Under each spring arm of a surgical ceiling light hangs a barrel that turns endlessly on a fixed upright journal and carries the lamp head's yoke, 600 a year. Measured down from the journal's shoulder, two flanged bushes (30 mm bore, 34 mm outside, 14 mm long bodies, 2 mm flanges) sit with their flanges against faces at 2.3 and 66 mm, a 25 mm track for M12 x 1 brake screws 11.5 mm long is centred at 24 mm, a 42 mm washer and a circlip follow the lower bush, and a slip ring ends at 102 mm, held by a 43 mm ring that an M3 screw pins at 81 mm. A 32 mm steel tube with the cable inside leaves sideways at 106 mm, a 43 mm plug closes the bottom, and the barrel carries about 170 N of weight plus 40 N m from a 100 N pull on the lamp's rim.

The yoke's tube has to be welded on, so the barrel is turned from S355 steel, 50 mm outside and 127.7 mm long. That length covers the 32 mm tube with 8 mm to spare below it.

The upper part is bored 34 mm for both bushes, in one chucking so that they line up. It keeps an 8 mm wall, enough thread for the brake screws. Below 66 mm the bore opens to 43 mm, which gives room to fit washer, circlip and slip ring from underneath, and leaves 3.5 mm of wall. Both seats start with a 2 mm chamfer to clear the radius under the bushes' flanges.

Three brake screws stand 120 degrees apart, so that their equal pressures don't push the journal to one side. At their set depth the noses reach 1.5 mm into the track and would catch the barrel if the circlip let go. A 16 mm hole at 106 mm leads the cable into the tube.

The model, in OpenSCAD:

```openscad
// Post, upside down: z = 0 is the journal's shoulder, and z runs down from it as the barrel hangs.

$fn = 96;

CORD_HOLE = 16;
SOCKET_D = 50;
JOURNAL_TAIL = 9;
BUSH_D = 34;
HOUSING_Z = 2.3;
BUSH_ROUND = 2;  // the radius under its flange; each seat is chamfered as much
POST_SPAN = 66;
RETAINER_BORE = 43;
BRAKE_D = 12;
POST_END = 130;
BOW_Z = 106;
POST_BRAKE_Z = 24;
eps = 0.1;

// Places on a round face, with z pointing out of it.
module radial(r, z, angles) {
    for (a = angles)
        rotate([0, 0, a])
            translate([r, 0, z])
                rotate([0, 90, 0])
                    children();
}

module hole(d, depth) {
    translate([0, 0, -depth])
        cylinder(d = d, h = depth + eps);
}

// The body round a pivot: bush seats up to span, then room for the retainers.
module housing(outside, end, span) {
    a = BUSH_D / 2;
    b = RETAINER_BORE / 2;
    c = BUSH_ROUND;
    rotate_extrude()
        polygon([
            [a, HOUSING_Z + c], [a + c, HOUSING_Z],
            each outside,
            [b + 0.5, end], [b, end - 0.5],
            [b, span], [a + c, span], [a, span - c]
        ]);
}

function barrel(end) =
    let (r = SOCKET_D / 2)
    [[r - 0.5, HOUSING_Z], [r, HOUSING_Z + 0.5], [r, end - 0.5], [r - 0.5, end]];

difference() {
    housing(barrel(POST_END), POST_END, POST_SPAN);
    radial(SOCKET_D / 2, POST_BRAKE_Z, [0, 120, 240]) hole(BRAKE_D, 10);
    radial(SOCKET_D / 2, POST_SPAN + JOURNAL_TAIL + 6, [270]) hole(3, 10);
    radial(SOCKET_D / 2, BOW_Z, [0]) hole(CORD_HOLE, 10);
}
```
